Closing the underside of a small servo, this part keeps dust from the motor and wiring and carries the heads of four M2 screws (4 mm across, 1.6 mm high) on 36.5 × 16.5 mm. Taking the body's centre and the joint face as zero, the body above is 40.5 × 20.5 mm with an eight-sided recess 0.8 mm inside its outline (1.8 mm at the lead end), its corners cut off by 5.2 mm to pass inside the screws; the 17 mm motor hangs 1.0 mm below the joint at x 7.8, x pointing away from the lead end, and its 6 mm rear boss 2.0 mm, over a 0.1 mm insulating film; a circuit board lies 0.7 mm above the joint. At the lead end the lower 2.05 mm of a 6.4 × 3.0 mm grommet opening, centred 0.55 mm below the joint, falls in this part, with a keeper 8.4 mm wide and 1.2 mm thick, reaching 2.2 mm below the joint, behind the 1.8 mm wall. Everything, screw heads included, has 5 mm below the joint, and 3,000 are needed a year.

The depth is set by the motor's boss and the grommet's keeper. I make the cover 3.0 mm deep with a 0.7 mm floor, so the boss clears the film by 0.2 mm and the keeper just rests on it. A floor that thin with thick corners suits milling from 6061-T6; a pressed sheet tray would give no solid metal under the screws and no 1.8 mm wall for the grommet.

A lip 0.5 mm high enters the body's recess with 0.05 mm to spare on each side, and ends 0.2 mm under the board. It stops short at the lead end, where a wider pocket takes the grommet's keeper. The end wall keeps its full 1.8 mm there and carries the lower part of the opening.

The tray is eight-sided, to pass inside the screws, and 17.6 mm wide, which leaves the motor 0.3 mm on each side. The underside is cut back 0.8 mm at the four corners, so half of each head is sunk and the whole takes 3.8 mm below the joint. The holes are 2.2 mm, free on the M2 screws.

The part in CadQuery (millimetres):

```python
"""Bottom cover. Z = 0 is its underside; the brief's zero, the joint face, lies at Z = COVER_Z."""

import cadquery as cq

LENGTH = 40.5
WIDTH = 20.5
CORNER = 1.0  # chamfer of the upright corners
EDGE = 0.2  # chamfer of the lip's upper edge
COVER_Z = 3.0
SCREW_PITCH = (36.5, 16.5)
SCREW_CLEAR_D = 2.2
RELIEF_Z, RELIEF_R = 0.8, 2.15
ROOM_LEG, ROOM_R = 5.2, 3.0
BAY = 1.8
LIP = 0.85
TRAY = 1.45
LEAD_WALL_X = BAY - LENGTH / 2  # inner face of the end wall, which has its full thickness round the grommet
FLOOR_Z = 0.7
LIP_Z = 3.5
POCKET_R = 2.2
LEAD_Z = 2.45
NECK_W, NECK_H, NECK_R = 6.4, 3.0, 1.0
KEEPER_T = 1.2
KEEPER_ROOM_L, KEEPER_ROOM_W, KEEPER_ROOM_R, LIP_START_X = 4.0, 10.4, 1.0, LEAD_WALL_X + KEEPER_T


def room(inset, bottom, height):
    """The eight-sided block that passes inside the case screws, its upright edges still sharp."""
    return (
        cq.Workplane("XY", origin=(0, 0, bottom))
        .box(LENGTH - 2 * inset, WIDTH - 2 * inset, height, centered=(True, True, False))
        .edges("|Z")
        .chamfer(ROOM_LEG)
    )


def tray():
    return (
        room(TRAY, FLOOR_Z, LIP_Z)
        .intersect(
            cq.Workplane("XY", origin=(LEAD_WALL_X, 0, FLOOR_Z))
            .box(LENGTH, WIDTH, LIP_Z, centered=(False, True, False))
        )
        .edges("|Z and (not <X)")
        .fillet(ROOM_R)
        .edges("|Z and <X")
        .fillet(POCKET_R)
    )


def keeper_room():
    return (
        cq.Workplane("XY", origin=(LEAD_WALL_X, 0, FLOOR_Z))
        .box(KEEPER_ROOM_L, KEEPER_ROOM_W, LIP_Z, centered=(False, True, False))
        .edges("|Z")
        .fillet(KEEPER_ROOM_R)
    )


def relief():
    """The four corners of the underside that are cut back for the screw heads."""
    return (
        cq.Workplane("XY")
        .rarray(LENGTH, WIDTH, 2, 2)
        .rect(LENGTH - SCREW_PITCH[0] + 2 * RELIEF_R, WIDTH - SCREW_PITCH[1] + 2 * RELIEF_R)
        .extrude(RELIEF_Z)
        .edges("|Z")
        .fillet(RELIEF_R)
    )


def lead_notch():
    """The grommet's opening, across the joint of cover and body."""
    return (
        cq.Workplane("YZ", origin=(-LENGTH / 2, 0, LEAD_Z))
        .rect(NECK_W, NECK_H)
        .extrude(BAY + 1)
        .edges("|X")
        .fillet(NECK_R)
    )


cover = (
    cq.Workplane("XY")
    .box(LENGTH, WIDTH, COVER_Z, centered=(True, True, False))
    .edges("|Z")
    .chamfer(CORNER)
    .cut(relief())
    .faces("<Z")
    .workplane(origin=(0, 0, 0))
    .rarray(*SCREW_PITCH, 2, 2)
    .hole(SCREW_CLEAR_D)
)

# Lip that locates the cover and stands just under the board, and the tray inside it
lip = (
    room(LIP, COVER_Z, LIP_Z - COVER_Z)
    .edges("|Z")
    .fillet(ROOM_R)
    .faces(">Z")
    .edges()
    .chamfer(EDGE)
    .cut(
        cq.Workplane("XY", origin=(LIP_START_X - LENGTH, 0, COVER_Z))
        .box(LENGTH, WIDTH, LIP_Z, centered=(False, True, False))
    )
)
cover = cover.union(lip).cut(tray().union(keeper_room())).cut(lead_notch())

result = cover
```
